- Keeps drips from the sewer's crown off a fan-cooled computer on a drone's deck, and shows its status lights to the rear.
- Datum: deck surface, centre of the board; x right, y forward, mm.
- Board: 83 × 59, top at z 7.6. Posts with M3 threads end at z 17.6, at (±38, ±26).
- Heat sink and fan: up to z 20.
- Left side: a block of sockets 37 wide, centred, up to z 23.2; plugs stay reachable.
- Right side: plugs between y 17 and −16, up to z 14; a thin aerial lead at y −21, z 9.
- Three 3 mm light pipes through the rear at x −31, 8 and 16, z 11.
- The autopilot begins at y 36.
- Heat: 12 W.
- Five a year.

Water falls from above and heat must leave sideways, so the roof is closed apart from its screw holes, and the other openings are in the walls. Air enters through nine slots in the front and a 2.5 mm gap under the rim, and leaves round the plugs at the sides.

The hood is 92 × 64 mm with a 1.2 mm wall, and its top stands 27 mm above the deck. That leaves 5.8 mm above the fan and 4 mm to the autopilot. The left opening is 38 mm wide and reaches 23.8 mm above the deck, just round the sockets. The right one is 44.5 mm wide, reaches 15 mm and also passes the aerial lead.

The upper edges are rounded so that water runs off. The left radius is only 6 mm, because the tall sockets stand there; the right has 16 mm. At each corner the roof steps down to the post, so short screws reach it and their heads sit below the top.

Steps, mixed radii and thin walls in one piece suit nylon powder printing.

The model, in build123d:

```python
"""Computer hood. It sheds the drips from the sewer's crown. Air comes in at the front and under the rim, and leaves at the sides."""

from build123d import *

M3_CLEAR = 3.4
SPACER_H = 6
BOARD_T = 1.6
COMPUTER_HOLES = [(x, y) for y in (26, -26) for x in (-38, 38)]
COMPUTER_PORT_X = 35
STATUS_LIGHTS = {"Green": -31, "Blue": 8, "Red": 16}
HOOD, HOOD_WALL, HOOD_GAP = (92, 64, 27), 1.2, 2.5
HOOD_REAR_R, HOOD_FRONT_R, HOOD_LEFT_R, HOOD_RIGHT_R, HOOD_PLAN_R = 13, 8, 6, 16, 6  # the tall ports are on the left
HOOD_POST_H, HOOD_RECESS = 10, 4.2
HOOD_SEAT = SPACER_H + BOARD_T + HOOD_POST_H + HOOD_WALL
HOOD_PORTS, HOOD_HEADERS = (38, 23.8), (44.5, 15)  # openings in its left and right side
PIPE_D = 3
PIPE_Z = 11


def hood_form(inset):
    """The hood's outside, or its inside at one wall's inset; each corner steps down to its screw."""
    wide, long, high = HOOD[0] - 2 * inset, HOOD[1] - 2 * inset, HOOD[2] - inset
    with BuildPart(mode=Mode.PRIVATE) as form:
        with BuildSketch(Plane.YZ) as side:
            Rectangle(long, high, align=(Align.CENTER, Align.MIN))
            fillet(side.vertices().group_by(Axis.X)[0].sort_by(Axis.Y)[-1], HOOD_REAR_R - inset)
            fillet(side.vertices().group_by(Axis.X)[-1].sort_by(Axis.Y)[-1], HOOD_FRONT_R - inset)
        extrude(amount=HOOD[0], both=True)
        with BuildSketch(Plane.XZ) as front:
            Rectangle(wide, high, align=(Align.CENTER, Align.MIN))
            fillet(front.vertices().group_by(Axis.X)[0].sort_by(Axis.Y)[-1], HOOD_LEFT_R - inset)
            fillet(front.vertices().group_by(Axis.X)[-1].sort_by(Axis.Y)[-1], HOOD_RIGHT_R - inset)
        extrude(amount=HOOD[1], both=True, mode=Mode.INTERSECT)
        with BuildSketch(Plane.XY.offset(HOOD_GAP)):
            RectangleRounded(wide, long, HOOD_PLAN_R - inset)
        extrude(amount=HOOD[2], mode=Mode.INTERSECT)
        with BuildSketch(Plane.XY.offset(HOOD_SEAT - inset)), GridLocations(*HOOD[:2], 2, 2):
            RectangleRounded(*(size - 2 * (abs(hole) - HOOD_RECESS - inset) for size, hole in zip(HOOD, COMPUTER_HOLES[0])), HOOD_RECESS + inset)
        extrude(amount=HOOD[2], mode=Mode.SUBTRACT)
    return form.part


outside, inside = hood_form(0), hood_form(HOOD_WALL)
with BuildPart() as hood:
    add(outside)
    add(inside, mode=Mode.SUBTRACT)
    for way, (wide, high) in ((-1, HOOD_PORTS), (1, HOOD_HEADERS)):
        with BuildSketch(Plane.YZ.offset(way * COMPUTER_PORT_X)):
            RectangleRounded(wide, 2 * high, 1.5)
        extrude(amount=way * HOOD[0], mode=Mode.SUBTRACT)
    with BuildSketch(Plane.XZ), Locations((0, HOOD_SEAT - 6)), GridLocations(6, 0, 9, 1):
        SlotOverall(11, 3, rotation=90)
    extrude(amount=-HOOD[1], mode=Mode.SUBTRACT)
    with BuildSketch(Plane.XZ), Locations(*((x, PIPE_Z) for x in STATUS_LIGHTS.values())):
        Circle(PIPE_D / 2 + 0.1)
    extrude(amount=HOOD[1], mode=Mode.SUBTRACT)
    with Locations(*COMPUTER_HOLES):
        Hole(M3_CLEAR / 2)

result = hood.part
```
